Background: a baby's wooden rolling rattle makes its sound with three identical loose pieces, shut in an open cage. This is one of them.

- The cage is eight rods, 9.9 mm in diameter, evenly spaced on a 79 mm circle about the cage's axis. Flat discs close its ends, 110 mm apart.
- As the cage rolls, each piece must tumble from one space between rods to the next, whichever way up it lies.
- It must never pass between two rods, where the clear gap is 20.3 mm. Allow at least 5 mm for bending, drilling error and shrinkage.
- With all three in a row along the cage, at least 15 mm of free run must remain.
- It knocks on beech rods and discs all its life.
- Babies can reach it with fingers and tongue, so it needs a smooth surface that is safe in the mouth.
- 3,000 are needed a year.

A sphere is equally wide in every direction, so it cannot turn end-on and slip out between the rods. It also tumbles the same way however it lies.

Two limits bracket the diameter. The rods ask for at least 20.3 + 5 = 25.3 mm, and the free run allows at most (110 - 15) / 3 = 31.7 mm. At 29 mm the ball is 8.7 mm wider than the gap, and three in a row leave 23 mm to run. I lean towards the large side because escape is the worse failure: a loose ball of this size is a choking hazard.

It is solid beech, hard enough to click on the rods, and weighs about 9 g. There is no bore to trap dirt. Each ball is turned on the end of a rod, parted off along its own curve, tumbled smooth and finished with food-safe oil.

The model, in CadQuery:

```python
"""Ball."""

import cadquery as cq

BALL_D = 29  # over 8 mm wider than the gap between two dowels

result = cq.Workplane("XY").sphere(BALL_D / 2)
```
